Design the lid over a centrifuge's loading opening. The user must see through it whether the rotor has stopped. The datum is the rotor axis at the cover's flat top.
- The opening is 84 across.
- Hinge: a 3 x 35 pin lies in the datum plane, 68.5 behind the axis. Fixed lugs of 4 mm radius take its middle 17 mm. The block in front ends at 64.
- Catch: a fixed ledge, its edge 57.5 in front of the axis and its underside 4.2 below the plane. The recess under it is 10 wide.
- Interlock: with the lid latched, a link must be held down 5.5 below the plane. A 4.4 mm hole, 36 left and 30 in front, leads to it. It pushes back with 2 N.
- Opens by hand at 20 N or less, and stays open past 100 degrees.
- Wiped with 70% ethanol. 20,000 a year.

A clear lid with a springy catch suggests polycarbonate, moulded in a polished tool. The disc is 100 mm across and 3 mm thick, with a shallow dome 4 mm high.

A tongue in front carries a tab with a 1.1 mm barb, which reaches 0.8 mm under the ledge. A window above the barb lets the mould form it without a slide. It also leaves two arms, 7 mm wide and 1.8 mm thick, as the spring. To pass the ledge the barb moves 0.8 mm on a 7 mm lever, which is 0.11 rad. Over arms about 8 mm long that is roughly 1.2% strain. When shut, the barb's 45 degree slope just meets the ledge, so the arms are hardly stressed while ethanol is about.

Two knuckles take the pin outside the lugs. Their heels meet the hinge block at 120 degrees, past upright, so weight holds the lid open. A tapered peg, 5.5 mm long, works the link.

The model, in CadQuery:

```python
"""Lid. Drawn shut, with the origin in the middle of its underside."""

import cadquery as cq
from math import atan2, cos, radians, sin, tan

TOP_Z = 217
WALL = 3
DRAFT = 1
LEDGE_Y = -57.5
LEDGE_Z = 212.8
BLOCK_W, BLOCK_Y = 35, 64  # hinge block
PIN_D, PIN_Y, LUG_X, LUG_W, LUG_R = 3, 68.5, 6.5, 4, 4  # three lugs, all on the pin's grooved middle half
LID_R, LID_T, DOME_R, DOME_H, LID_OPENS = 50, 3, 42, 4, 120
TONGUE_W, TONGUE_Y, TONGUE_T = 22, -60.5, 1.8
TAB_W, TAB_T, TAB_L, TAB_GAP, TAB_FILLET = 9.4, 1.6, 8, 0.3, 2
BARB, BARB_W, BARB_ANGLE = 1.1, 5, 45
WINDOW_W, WINDOW_L = 8, 9  # the tongue's arms beside this window are the catch's spring
KNUCKLE_W, KNUCKLE_H, KNUCKLE_PLAY = 8.5, 5.5, 0.3
EYE_PLAY, EYE_SHIFT = 0.3, 0.1  # the eyes lie forward, so that the tab's pull finds their play taken up
LINK_ANGLE, PEG_AT, PEG_D = 220, 47, 3
LINK_LIFT = 2.5
LEAN = tan(radians(DRAFT))
TAB_Y = LEDGE_Y - TAB_GAP
CREST_Z = LEDGE_Z - TOP_Z - (BARB - TAB_GAP) / tan(radians(BARB_ANGLE))  # the barb's slope just meets the ledge: the shut catch isn't bent


def polar(radius, angle):
    return radius * cos(radians(angle)), radius * sin(radians(angle))


def dome(z, radius):
    sphere_r = (radius**2 + DOME_H**2) / (2 * DOME_H)
    half = atan2(DOME_H, radius)  # half the angle of the arc from rim to crown
    middle = (sphere_r * sin(half), z + DOME_H - sphere_r * (1 - cos(half)))
    return (
        cq.Workplane("XZ")
        .moveTo(0, z)
        .lineTo(radius, z)
        .threePointArc(middle, (0, z + DOME_H))
        .close()
        .revolve(360, (0, 0), (0, 1))
    )


root = LID_T - TONGUE_T
turn = radians(LID_OPENS)
heel = (PIN_Y - BLOCK_Y) / (sin(turn) * LEAN - cos(turn))  # meets the hinge block when the lid is open
knuckle_plan = (
    cq.Workplane("XY")
    .rarray(2 * (LUG_X + KNUCKLE_PLAY) + LUG_W + KNUCKLE_W, 1, 2, 1)
    .rect(KNUCKLE_W, 2 * (PIN_Y + heel))
    .extrude(KNUCKLE_H + 1, both=True, taper=DRAFT)
)
knuckles = (
    cq.Workplane("YZ")
    .polyline([(DOME_R, 0), (PIN_Y + heel, 0), (PIN_Y + heel, KNUCKLE_H), (LID_R + 4, KNUCKLE_H), (DOME_R, LID_T)])
    .close()
    .extrude(BLOCK_W, both=True)
    .moveTo(PIN_Y - EYE_SHIFT, 0)
    .circle(LUG_R)
    .extrude(BLOCK_W, both=True)
    .moveTo(PIN_Y - EYE_SHIFT, 0)
    .circle((PIN_D + EYE_PLAY) / 2)
    .extrude(BLOCK_W, both=True, combine="cut")
    .intersect(knuckle_plan)
)

# the tab: its root is rounded in front and at both sides
front = TAB_Y - TAB_T
side = (
    cq.Workplane("YZ", origin=(-TONGUE_W / 2, 0, 0))
    .polyline([(front - 1, LID_T), (front - 1, root), (front, root), (TAB_Y - TAB_T / 2, -TAB_L), (TAB_Y, -TAB_L), (TAB_Y, LID_T)])
    .close()
    .extrude(TONGUE_W)
    .edges(cq.selectors.NearestToPointSelector((0, front, root)))
    .fillet(0.9)
)
edge = TAB_W / 2
root_edge = edge + TAB_L * LEAN / 2
face = (
    cq.Workplane("XZ")
    .polyline([(0, -TAB_L), (edge - 0.8, -TAB_L), (edge, 0.8 - TAB_L), (root_edge, root), (edge + 3, root), (edge + 3, LID_T), (0, LID_T)])
    .close()
    .extrude(-TONGUE_Y)
    .edges(cq.selectors.NearestToPointSelector((root_edge, TONGUE_Y / 2, root)))
    .fillet(TAB_FILLET)
    .mirror("YZ", union=True)
)
tab = side.intersect(face)

tongue = (
    cq.Workplane("XY", origin=(0, 0, root))
    .moveTo(0, TONGUE_Y / 2)
    .rect(TONGUE_W, -TONGUE_Y)
    .extrude(TONGUE_T)
    .edges("|Z and <Y")
    .fillet(2)
)
lid = (
    cq.Workplane("XY")
    .circle(LID_R)
    .extrude(LID_T)
    .moveTo(0, BLOCK_Y / 2)
    .rect(BLOCK_W, BLOCK_Y)
    .extrude(LID_T)
    .edges("|Z")
    .edges(cq.selectors.BoxSelector((-BLOCK_W, 1, 0), (BLOCK_W, LID_R, LID_T)))
    .fillet(5)
    .union(tongue)
)
lid = lid.faces(">Z").edges("%CIRCLE").filter(lambda e: e.radius() > DOME_R).fillet(0.8)
lid = lid.union(dome(LID_T, DOME_R)).cut(dome(0, DOME_R - 0.5))
lid = lid.union(tab).union(knuckles)

# the barb, under the window through which it is moulded
window = (
    cq.Workplane("XY")
    .moveTo(0, TAB_Y + WINDOW_L / 2)
    .rect(WINDOW_W, WINDOW_L)
    .extrude(LID_T)
    .edges("|Z")
    .fillet((WINDOW_W - BARB_W) / 2)
)
barb = (
    cq.Workplane("YZ")
    .polyline([(TAB_Y, -TAB_L), (TAB_Y + BARB, CREST_Z), (TAB_Y, CREST_Z + BARB / tan(radians(BARB_ANGLE)))])
    .close()
    .extrude(BARB_W / 2, both=True)
)
peg_l = WALL + LINK_LIFT
peg = cq.Solid.makeCone(
    PEG_D / 2 - 0.3, PEG_D / 2, peg_l, pnt=cq.Vector(*polar(PEG_AT, LINK_ANGLE), -peg_l), dir=cq.Vector(0, 0, 1)
)
lid = lid.cut(window).union(barb).union(cq.Workplane(obj=peg))

result = lid
```
